- Forms the floor and right wall of an outdoor payment cabinet, 530 wide and 530 high. A second half supplies roof and left wall.
- Datum: middle of the underside; x right, y rearward, z up.
- Legs at x ±142: each has a 104 mm cable hole and four M8 bolts at ±60, ±60. A welded 3 mm stiffener lies under the bolt heads, with a 20 mm opening over each of the three floor drains at y 0.
- Front panel: a 9 mm wide seal closes on the plane y -92. Its 1.5 mm hooks, 44 high, enter at x 248, rest on sills at z 100 and 410, and sink 18.
- Rear door: its seal meets the cabinet at y 129.5, 43 in from the outside.
- Side rail: 12 x 2 tabs through the wall at y -42.5, z 131 and 349.
- Load: about 40 kg, and 250 N pushed rearward 989 above the underside.
- Driven rain; 300 a year. The cabinet is painted after welding.

Floor and wall come from one blank of 1.5 mm DC01 with a single fold between them. The joints to the other half then lie on two corners, where the welds can be dressed. Laser cutting and a brake suit 300 a year.

In front, a flat 26 mm flange takes the seal and the hook slots. Each slot is 9 mm wide in the middle, so a hook enters easily, and narrows to 3.5 mm at its ends, which leaves 1 mm either side of the hook. It is 52 mm high for a 44 mm hook.

Behind, the sheet turns in 44 mm and then back out in a 16.5 mm lip. The door's seal closes on the lip's edge, and rain that passes the door's gap runs round the channel outside it. Nine 8 mm holes drain the floor.

The flanges' mitred corners are welded; the shell relies on those welds for its stiffness.

The part in CadQuery (millimetres):

```python
"""Lower shell."""

import cadquery as cq

T = 1.5  # shells, doors and light brackets
T2 = 2
SEAM = 0.2
THICK_SEAL = 4
TAB_W = 12
TAB_PLAY = 0.6
CLEAR = {3: 3.4, 4: 4.5, 5: 5.5, 8: 9, 10: 12}  # clearance holes by thread
LEG_X = 142
LEG_BOLTS = [(x, y) for x in (-60, 60) for y in (-60, 60)]  # M8
LEG_BORE = 104
TORSO_W, TORSO_H, TORSO_D = 530, 530, 270
FACE_Y = -TORSO_D / 2
PANEL_D, PANEL_LIP = 39, 14.5
FRONT_Y, FRONT_FLANGE = FACE_Y + PANEL_D + THICK_SEAL, 26
REAR_Y, GUTTER, GUTTER_LIP = 113, 44, 16.5  # rain channel round the rear opening
HOOK_Z = (100, 410)
HOOK_SLOT, HOOK_SEAT, HOOK_TAPER = (9, 52), (3.5, 12), 5  # a slot narrows to a seat at either end
HOOK_X = TORSO_W / 2 - PANEL_LIP - 1.5 * T
FLOOR_DRAIN_D = 8
FLOOR_DRAIN_X, FLOOR_DRAIN_Y = (-245, 0, 245), (-81, 0, 96)  # beside and between the legs; before, in and behind the stiffener
PLATE_Y = -45
PLATE_BACK = PLATE_Y + T
PLATE_SCREW_Z = (145, 335)
SIDE_RAIL_L = 230
BEND = 2 * T  # outer radius; the inner one is T


def mitred(profile, side):
    """A flange along the floor: its section, trimmed to an outline that is symmetric about x = 0."""
    outline = side + [(-x, z) for x, z in reversed(side)]
    trim = cq.Workplane("XZ").polyline(outline).close().extrude(TORSO_D, both=True)
    return profile.extrude(TORSO_W / 2, both=True).intersect(trim)


def holes(d, places):
    """Round holes through the floor."""
    return cq.Workplane("XY").pushPoints(places).circle(d / 2).extrude(T, both=True)


def floor_and_wall(w, h, front, back):
    """Half of a w x h sleeve, with one bend. The other half is turned over about y, and its roof lies on this wall's edge:
    both seams are corner welds, and none crosses a flat face."""
    middle, deep = (front + back) / 2, back - front
    return (
        cq.Workplane("XZ", origin=(0, middle, 0))
        .moveTo(-w / 2, 0)
        .lineTo(w / 2 - BEND, 0)
        .radiusArc((w / 2, BEND), -BEND)
        .lineTo(w / 2, h - T)
        .lineTo(w / 2 - T, h - T)
        .lineTo(w / 2 - T, BEND)
        .radiusArc((w / 2 - BEND, T), T)
        .lineTo(-w / 2, T)
        .close()
        .extrude(deep / 2, both=True)
    )


def cabinet_half():
    """Floor or roof with one side, a flat flange in front and the rain channel behind."""
    half = TORSO_W / 2 - SEAM
    # A mitre stops just short of a bend, so that every bend has square ends
    root = [(half - BEND - SEAM, 0), (half - BEND - SEAM, BEND + SEAM)]

    front = (
        cq.Workplane("YZ")
        .moveTo(FRONT_Y + BEND, 0)
        .radiusArc((FRONT_Y, BEND), BEND)
        .lineTo(FRONT_Y, FRONT_FLANGE)
        .lineTo(FRONT_Y + T, FRONT_FLANGE)
        .lineTo(FRONT_Y + T, BEND)
        .radiusArc((FRONT_Y + BEND, T), -T)
        .close()
    )
    front = mitred(front, root + [(half - FRONT_FLANGE, FRONT_FLANGE)])

    top = GUTTER - BEND  # where the lip's bend begins
    rear = (
        cq.Workplane("YZ")
        .moveTo(REAR_Y - BEND, 0)
        .radiusArc((REAR_Y, BEND), -BEND)
        .lineTo(REAR_Y, top)
        .radiusArc((REAR_Y + T, GUTTER - T), T)
        .lineTo(REAR_Y + GUTTER_LIP, GUTTER - T)
        .lineTo(REAR_Y + GUTTER_LIP, GUTTER)
        .lineTo(REAR_Y + T, GUTTER)
        .radiusArc((REAR_Y - T, top), -BEND)
        .lineTo(REAR_Y - T, BEND)
        .radiusArc((REAR_Y - BEND, T), T)
        .close()
    )
    rear = mitred(
        rear,
        root + [(half - top, top - SEAM), (half - top, top), (half - GUTTER, top), (half - GUTTER, GUTTER)],
    )

    body = floor_and_wall(TORSO_W, TORSO_H, FRONT_Y + BEND, REAR_Y - BEND)
    for flange in (front, rear):
        # the side has the same flanges as the floor
        upright = flange.rotate((0, 0, TORSO_H / 2), (0, 1, TORSO_H / 2), -90)
        body = body.union(flange).union(upright)
    return body


def hook_slot(sill):
    """Wide in the middle, where the hook's point enters; the narrow ends centre the hook, and guide it as it sinks."""
    (w, h), (seat_w, seat_h) = HOOK_SLOT, HOOK_SEAT
    low = [(seat_w / 2, 0), (seat_w / 2, seat_h), (w / 2, seat_h + HOOK_TAPER)]
    side = low + [(x, h - z) for x, z in reversed(low)]
    return (
        cq.Workplane("XZ", origin=(HOOK_X, FRONT_Y, sill))
        .polyline(side + [(-x, z) for x, z in reversed(side)])
        .close()
        .extrude(T, both=True)
    )


def rail_slots(shell_w, y, z, length):
    """In a side wall, for the two tabs of a rail about z, which are welded in and dressed flush"""
    return (
        cq.Workplane("YZ")
        .pushPoints([(y, z + side * (length - TAB_W) / 2) for side in (-1, 1)])
        .rect(T2 + SEAM, TAB_W + TAB_PLAY)
        .extrude(shell_w)
        .edges("|X")
        .fillet(SEAM)
    )


LEGS = [(-LEG_X, 0), (LEG_X, 0)]
HIP_BOLTS = [(leg + x, y) for leg, _ in LEGS for x, y in LEG_BOLTS]
SIDE_RAIL_Z = sum(PLATE_SCREW_Z) / 2

shell = (
    cabinet_half()
    .cut(holes(LEG_BORE, LEGS))
    .cut(holes(CLEAR[8], HIP_BOLTS))
    .cut(holes(FLOOR_DRAIN_D, [(x, y) for x in FLOOR_DRAIN_X for y in FLOOR_DRAIN_Y]))
)
for sill in HOOK_Z:
    shell = shell.cut(hook_slot(sill))
shell = shell.cut(rail_slots(TORSO_W, PLATE_BACK + T2 / 2, SIDE_RAIL_Z, SIDE_RAIL_L))

result = shell
```
